Between a wearer's back and the foam-cushioned centre plate of a rigid brace goes a soft layer that must come off for washing. Measured from the middle line, the cushions form flat flanks that begin about 22 mm out and turn 11° forward on each side; they lean 10° from upright below height 510, stand nearly upright from there to 610, and lean 7° the other way above. The layer is held by four strips of 20 x 50 mm, upright at 44 mm either side at height 549 and level at 53 mm either side at height 767. Side liners, whose edges lie about 100 mm out up to height 620 and run out from there to about 118 mm at height 780, slide up to 12 mm inward behind it and up to 8 mm outward. It has to cover the plate from height 414 to 813 at the middle, but not the two strap ears that stand above that, and takes up to 200 N from the wearer, with sweat and warm stage lighting; two a year.

The layer has to be soft, let sweat out and follow a back that leans three ways. I use fabric-faced foam, 5 mm thick, cut flat and then rolled warm, so no mould is needed.

One flat sheet would wrinkle at the waist. Two darts, each 5 mm wide, part it into three bands. They stay one piece at a bridge 44 mm wide on the middle line, and the sheet folds there by 10.5° and 6.5° to follow the changes of lean.

From the bridge each band turns 11° onto its flank, then rolls a further 14 to 17° round the ribs. The half width is about 104 mm on the two lower bands and grows to about 119 mm at the top of the upper one, so the side liners' edges can pass behind it. With the side liners fully out, a slit of about 4 to 8 mm opens on each side, beside the plate and not over it. The height over the three bands is about 423 mm at the middle.

Two staggered rows of 3.6 mm air holes run along the top and bottom edges. The middle band has none. The band tips are rounded so that they don't catch when the liner is peeled off.

CAD program (build123d, mm):

```python
"""Back liner. The origin lies on the middle line at height 510, in the middle of the foam's thickness.
y runs up the lowest band, which leans 10 degrees, and z points away from the wearer."""

import functools
import itertools
import math
from collections import namedtuple
from build123d import *

LEFT, RIGHT = 1, -1
SIDES = (LEFT, RIGHT)
WALL = 3
Form = namedtuple("Form", "facing corner rows depth")
SLIDE_GAP = 0.1
FLANK_ANGLE = 11
SIDE_ANGLE = 70
TRAVEL_IN = 12
BACK_ROWS = [(370, 166, 94), (410, 155, 93), (450, 147, 95), (490, 140, 83), (530, 135, 75), (570, 136, 73), (610, 138, 77),
             (650, 142, 85), (690, 147, 100), (730, 152, 115), (770, 158, 126), (810, 162, 131), (850, 163, 132)]
BELLY_ROWS = [(440, 112, 60), (480, 116, 62), (520, 120, 61), (560, 120, 58), (600, 118, 57), (640, 115, 55)]
BACK_WING = Form(1, 86, BACK_ROWS, 0)
FRONT_WING = Form(-1, 74, BELLY_ROWS + [(680, 127, 70), (720, 140, 84), (760, 146, 90)], 0)
SPINE_PLATE = Form(1, BACK_WING.corner - TRAVEL_IN, BACK_ROWS, WALL + SLIDE_GAP)
FRONT_PLATE = Form(-1, FRONT_WING.corner - TRAVEL_IN, BELLY_ROWS + [(680, 120, 60), (720, 125, 62), (760, 126, 62)], WALL + SLIDE_GAP)
LINER_T, LINER_CORNER, LINER_TIP_R = 5, 15, 6
AIR_HOLE_D, AIR_HOLE_STEP, AIR_HOLE_MARGIN = 3.6, 7, 8  # the smallest hole that the laser cuts in this foam
DART, LINER_BRIDGE, LINER_RIDGE_R = 5, 22, 30
Band = namedtuple("Band", "flank turn radius skew tip slant")
OUTER_EDGES = (0, None, 1)  # of each band, from the lowest up: its lower edge, none, its upper edge
Liner = namedtuple("Liner", "shell at heading lean folds waist hem crown bands")
LINERS = {
    "back": Liner(SPINE_PLATE, (115.5, 0, 510), 0, 10, (10.5, 6.5), 95, (116, 117, 118, 123, 124, 126), (202, 203, 202, 184, 181, 175),
                  [Band(62, 14, 22, 4, 11, 0), Band(52, 16, 42, 2, 14, 0), Band(61, 17, 28, 3, 11, 5)]),
    "front": Liner(FRONT_PLATE, (-99.5, 0, 545), 0, -3.5, (-6.5, 9), 85, (88,) * 6, (99, 98, 97, 91, 89, 87), [Band(40, 23, 25, 0, 12, 0)] * 3),
    "back wing": Liner(BACK_WING, (22, -149.5, 515), SIDE_ANGLE, 7.5, (8, 11.5), 95, (125, 133, 143, 143, 135), (117, 126, 134, 152, 163),
                       [Band(33, 37, 56, -2, 11, -8), Band(29, 36, 62, 1, 11, 1), Band(26, 31, 80, -6, 11, 3)]),
    "front wing": Liner(FRONT_WING, (-26, -122, 545), SIDE_ANGLE, 0, (0, 14), 95, (97, 94, 91, 89, 87), (115, 114, 95, 80, 66),
                        [Band(27, 33, 30, 5, 11, 4), Band(24, 32, 36, 0, 11, 0), Band(27, 32, 29, 4, 11, 15)]),
}


def ray(degrees):
    """Cosine and sine of an angle."""
    return math.cos(math.radians(degrees)), math.sin(math.radians(degrees))


def bend(angle, radius, skew=0.0):
    return radius * math.radians(abs(angle)) / ray(skew)[0], angle, skew


def flat(length):
    return length, 0, 0


def bend_radius(step):
    length, angle, skew = step
    return length * ray(skew)[0] / math.radians(angle)


def advance(step, part=1.0):
    """From the start of a step to a place part of the way along it."""
    length, angle, skew = step
    if not angle:
        return Pos(length * part)
    cos, sin = ray(skew)
    axis, radius = Vector(sin, cos), bend_radius(step)
    return Pos(0, 0, radius) * Location((0, 0, 0), axis, -angle * part) * Pos(0, 0, -radius) * Pos(axis * (length * part * sin))


def walk(start, steps):
    return functools.reduce(lambda place, step: place * advance(step), steps, start)


def rulings(steps, edges):
    """For each step, the straight lines across the band: (place, distance along, slant, low edge, high edge)."""
    place, run, out = Location(), 0, []
    for k, step in enumerate(steps):
        length, angle, skew = step
        count = max(4, math.ceil(abs(angle) / 12)) if angle else 1
        before, after = (skew, skew) if angle else (steps[k - 1][2] if k else 0, steps[k + 1][2] if k + 1 < len(steps) else skew)
        parts = [i / count for i in range(count + 1)]
        out.append([(place * advance(step, f), run + length * f, math.tan(math.radians(after if f else before)), *edges(run + length * f)) for f in parts])
        place, run = place * advance(step), run + length
    return out


def band(steps, thickness, edges):
    """The solid band, from the origin along x: one loft for each step, closed at the two tips."""

    def cut(place, _, slant, low, high):
        corners = [(y * slant, y, z * thickness / 2) for y, z in ((low, -1), (high, -1), (high, 1), (low, 1))]
        return Wire.make_polygon([(place * Pos(corner)).position for corner in corners])

    cuts = [[cut(*line) for line in lines] for lines in rulings(steps, edges)]
    skin = [face for wires in cuts for face in Shell.make_loft(wires).faces()]
    with BuildPart() as strip:
        add(Solid(Shell([Face(cuts[0][0]), *skin, Face(cuts[-1][-1])])).fix())
    return strip.part


def even_edges(width):
    return lambda run: (-width / 2, width / 2)


def liner_hands(name, side):
    """The ways along x in which a liner's bands run from the bridge."""
    return (LINERS[name].shell.facing * side,) if LINERS[name].heading else SIDES


def shaped_edges(steps, lows, highs):
    """Edges that run straight from the end of one step to the end of the next."""
    runs = [0, *itertools.accumulate(length for length, _, _ in steps)]

    def edges(run):
        k = sum(run > end for end in runs[1:-1])
        return [edge[k] + (edge[k + 1] - edge[k]) * (run - runs[k]) / steps[k][0] for edge in (lows, highs)]

    return edges


def liner_bands(name):
    """A liner's three bands, from the lowest up: steps and edges."""
    liner = LINERS[name]
    ridge, level = [] if liner.heading else [bend(-FLANK_ANGLE, LINER_RIDGE_R)], [0] * len(liner.hem)
    paths = [[flat(LINER_BRIDGE), *ridge, flat(rib.flank), bend(-rib.turn, rib.radius, rib.skew), (rib.tip, 0, rib.slant)] for rib in liner.bands]
    spans = (([-depth for depth in liner.hem], level), (level, [liner.waist] * len(level)), (level, liner.crown))
    return [(steps, shaped_edges(steps, *span)) for steps, span in zip(paths, spans)]


def liner_darts(name):
    """The two darts: how far each lies above the origin of the band under it, and the bridge's step across it."""
    return [(height, (DART, fold, 0)) for height, fold in zip((0, LINERS[name].waist), LINERS[name].folds)]


def band_places(name):
    across = lambda place, dart: place * Pos(0, dart[0]) * Rot(0, 0, 90) * advance(dart[1]) * Rot(0, 0, -90)
    return list(itertools.accumulate(liner_darts(name), across, initial=Location()))


def air_holes(steps, edges, upper):
    """Two staggered rows along the lower or the upper edge of a band, in the flat."""
    edge = [(run + span[upper] * slant, span[upper]) for lines in rulings(steps, edges) for _, run, slant, *span in lines]
    holes = []
    for k, x in enumerate(range(AIR_HOLE_STEP + AIR_HOLE_MARGIN, int(edge[-1][0]) - 2 * AIR_HOLE_MARGIN, AIR_HOLE_STEP)):
        (x0, y0), (x1, y1) = next(pair for pair in zip(edge, edge[1:]) if pair[1][0] > x)
        inset = AIR_HOLE_MARGIN + k % 2 * AIR_HOLE_STEP
        holes.append((x, round(y0 + (y1 - y0) * (x - x0) / (x1 - x0) + (-inset if upper else inset), 1)))
    return holes


def on_band(steps, x, y):
    """The place on a rolled band that lies at (x, y) in the flat."""
    step, *rest = steps
    slant = math.tan(math.radians(step[2] if step[1] or not rest else rest[0][2]))
    if rest and x - y * slant > step[0]:
        return advance(step) * on_band(rest, x - step[0], y)
    return advance(step, (x - y * slant) / step[0]) * Pos(y * slant, y)


def liner_band(steps, edges, outer):
    """One band, with round tips, and air holes along its outer edge if it has one."""
    tip = Plane(walk(Location(), steps) * Rot(0, 0, -steps[-1][2]))
    with BuildPart() as foam:
        add(band(steps, LINER_T, edges))
        fillet([edge for edge in foam.edges() if abs(tip.to_local_coords(edge.center()).X) < 0.01 and edge.length < 2 * LINER_T], LINER_TIP_R)
        if outer is not None:
            with Locations([on_band(steps, *hole) for hole in air_holes(steps, edges, outer)]):
                Cylinder(AIR_HOLE_D / 2, 2 * LINER_T, rotation=(0, 0, 90), mode=Mode.SUBTRACT)
    return foam.part


@functools.cache
def liner(name, side=LEFT):
    hands, places = liner_hands(name, side), band_places(name)
    with BuildPart() as foam:
        for place, (steps, edges), outer in zip(places, liner_bands(name), OUTER_EDGES):
            with Locations(place):
                add(liner_band(steps, edges, outer))
        for place, (height, step) in zip(places, liner_darts(name)):
            with Locations(place * Pos(LINER_BRIDGE / 2, height) * Rot(0, 0, 90)):
                add(band([step], LINER_T, even_edges(LINER_BRIDGE)))
        if len(hands) == 1:
            side_edge = foam.edges().filter_by_position(Axis.X, -0.01, 0.01).sort_by(Axis.Y)
            fillet([side_edge[0], side_edge[-1]], LINER_CORNER)
        if -1 in hands:
            mirror(about=Plane.YZ, mode=Mode.ADD if 1 in hands else Mode.REPLACE)
    return foam.part


result = liner('back')
```
